The compass has to sit out on one of the drone's arm tubes, away from the battery current. It's a round module, 31 mm across, with a flat underside 25 mm across, and weighs 7 g. I need the support between it and the tube clamp below.

From the clamp's flat top: two aluminium M3 bolts stick up through it, 24 mm apart, and their tips end 9 mm above that face. Your part goes over them, and each then gets a 0.5 mm nylon washer, 7 mm across, and a 4 mm high locknut. The compass sits centred between the bolts and must clear the tips. Nothing magnetic, please. It lives outdoors in sun and wind. One per machine, 150 a year.

At 150 a year and with a 7 g load this is a print, not a mould. ASA stands sunlight and is non-magnetic.

The height comes from the bolts. Their tips end at 9 mm, so the stalk is 10 mm high and the compass clears them by 1 mm. The foot is 3.4 mm thick: with washer and nut the stack reaches 7.9 mm, so the nut is fully on the thread. The foot is a slot shape, 33 × 12 mm, with two 3.4 mm holes.

Between the bolts stands an 11 mm column. At the top it flares to 15 mm to give the glue more area, yet stays 1 mm inside the washers, so the nuts can go straight down. The flare grows 2 mm outward over 2.4 mm of height, about 40° from vertical, and prints upright without support.

The part in build123d (millimetres):

```python
"""Puck stalk. Carries the compass puck on a tube clamp."""

from build123d import *

M3_CUT = 3.4
CLAMP_BOLT = 12
STALK_D = 11
STALK_H = 10
STALK_FOOT = (33, 12, 3.4)


def half_section(points):
    """The half section (radius, z) of a round piece."""
    with BuildSketch(Plane.XZ) as section:
        Polygon(*points, align=None)
    return section.sketch


with BuildPart() as stalk:
    with BuildSketch():
        SlotOverall(*STALK_FOOT[:2], rotation=90)
        with Locations((0, -CLAMP_BOLT), (0, CLAMP_BOLT)):
            Circle(M3_CUT / 2, mode=Mode.SUBTRACT)
    extrude(amount=STALK_FOOT[2])
    revolve(half_section([(0, 0), (STALK_D / 2, 0), (STALK_D / 2, STALK_H - 3), (STALK_D / 2 + 2, STALK_H - 0.6), (STALK_D / 2 + 2, STALK_H), (0, STALK_H)]), Axis.Z)

result = stalk.part
```
